- Locates a turning work table on its seat, and carries sideways load if the screws' friction is lost. It must not conduct welding current.
- Datum: the seat's top face.
- Seat: steel, 18 thick, with a 25 mm through hole. Table: steel, 40 thick, with a 25 mm through hole, starting 3 above the datum.
- Between them lies a 3 mm insulating sheet with a 28 mm hole.
- Four share the load on a 300 radius. At worst one takes 4.0 kN of weight, with the table upright, and 4.9 kN from the drive's peak torque: 8.9 kN in shear.
- It mustn't fall out when the table hangs upside down, nor stand out of either plate.
- 120 a year.

A steel pin would bridge the insulation, so the dowel is turned from phenolic laminate rod. The weaker material needs a generous diameter: at 24.96 the section is 489 mm², and 8.9 kN gives 18 MPa in shear. A load test should confirm this.

It reaches 17 below the datum, 1 short of the seat's underside, and 28 above, which puts 25 of it in the table. Less the 2 mm end chamfers, 15 mm bears in the seat, at 8,900 / (15 × 25) ≈ 24 MPa.

A collar of 27.5 diameter and 2.8 height sits in the insulating sheet's hole. Too big for either steel hole, it is trapped between the plates, so the dowel stays in at any tilt without glue. It is 0.2 thinner than the sheet and doesn't carry the table's clamping force.

The chamfers guide the heavy table down onto all four.

The part in CadQuery (millimetres):

```python
"""Table dowel. Its collar is shut in between the seat and the table."""

import cadquery as cq

LEAD_IN = 1  # half of it is the collar's play, on diameter, in the sheet's hole
INSULATOR_T = 3
TABLE_DOWEL_D, TABLE_DOWEL_PLAY, TABLE_DOWEL_DOWN, TABLE_DOWEL_UP = 25, 0.04, 17, 28  # below and above the top of the seat
DOWEL_COLLAR_HOLE, DOWEL_NOSE = 28, 2
COLLAR_PLAY = 0.2
DOWEL_SHANK_D, DOWEL_COLLAR_D, DOWEL_COLLAR_H = TABLE_DOWEL_D - TABLE_DOWEL_PLAY, DOWEL_COLLAR_HOLE - LEAD_IN / 2, INSULATOR_T - COLLAR_PLAY

shank = (
    cq.Workplane("XY", origin=(0, 0, -TABLE_DOWEL_DOWN))
    .circle(DOWEL_SHANK_D / 2)
    .extrude(TABLE_DOWEL_DOWN + TABLE_DOWEL_UP)
    .edges("%CIRCLE")
    .chamfer(DOWEL_NOSE)
)
collar = cq.Workplane("XY").circle(DOWEL_COLLAR_D / 2).extrude(DOWEL_COLLAR_H)

result = shank.union(collar)
```
